- One of a pair of ears by which an inert 130 kg training store hangs from a vehicle.
- Datum: the axis of a 16 mm steel cross bolt that joins the pair. The vehicle's hook lifts this bolt in the middle.
- Store: an aluminium cylinder of 330 mm diameter, its axis 191 mm below the datum. The ear is welded on top of it.
- The hook and its cheeks take up 19.5 mm on each side of the middle. The ear's inner face stands at 22.8 mm. Over one ear, a round unit comes down to 20 mm above the datum. A pin that locks the hook runs past both ears, parallel to the bolt, 23 mm aft of the datum and 21 mm above it. It is 8 mm thick at the ear under the round unit, and has a 12.8 mm collar at the other.
- Load: six times the store's weight under the crane, shared by two ears: 130 × 9.81 × 6 / 2 = 3.8 kN upward each.
- Sea water. 24 a year.

At 3.8 kN a flat ear is enough. It is laser cut from 9.53 mm 5052, the same alloy as the store's skin, so it welds well.

The hole is 16.5 mm for the 16 mm bolt. The bolt pulls upward, so the metal above the hole matters most. The top lies 18 mm over the axis, 2 mm under the round unit, so 9.75 mm remain. They shear on two faces: 3,800 / (2 × 9.75 × 9.53) = 20 MPa. The bolt's pressure in the hole is 3,800 / (16 × 9.53) = 25 MPa.

From a 32 mm top the ear widens to 90 mm at its foot, 27.7 mm below the axis. That spreads the pull along the store's thin skin and gives a long weld. The top corners are rounded to 12 mm so that they don't catch when the store is offered up. The rounding also leaves 1.8 mm to the locking pin's collar, so the top must not grow wider or squarer.

The ear is symmetrical, so both sides use the same piece.

The part in CadQuery (millimetres):

```python
"""Dummy lug."""

from math import sqrt
import cadquery as cq

HULL_R = 265
CHEEK_Y = 10
CHEEK_TOP = 32
LATCH_Z = -sqrt(HULL_R ** 2 - CHEEK_Y ** 2) - CHEEK_TOP
HOOK_SEAT = 56
HOOK_R = 70
HANGER_D = 16
LUG_Y = 22.8
LUG_T = 9.53
HANGER_Z = LATCH_Z - HOOK_SEAT + HANGER_D / 2
PAYLOAD_R = 165
PAYLOAD_Z = round(LATCH_Z - HOOK_R - 4 - PAYLOAD_R)

foot = PAYLOAD_Z + sqrt(PAYLOAD_R ** 2 - LUG_Y ** 2) + 0.1 - HANGER_Z
part = (
    cq.Workplane("XZ")
    .polyline([(-45, foot), (45, foot), (16, 18), (-16, 18)])
    .close()
    .moveTo(0, 0)
    .circle(HANGER_D / 2 + 0.25)
    .extrude(LUG_T / 2, both=True)
    .edges("|Y and >Z")
    .fillet(12)
)

result = part
```
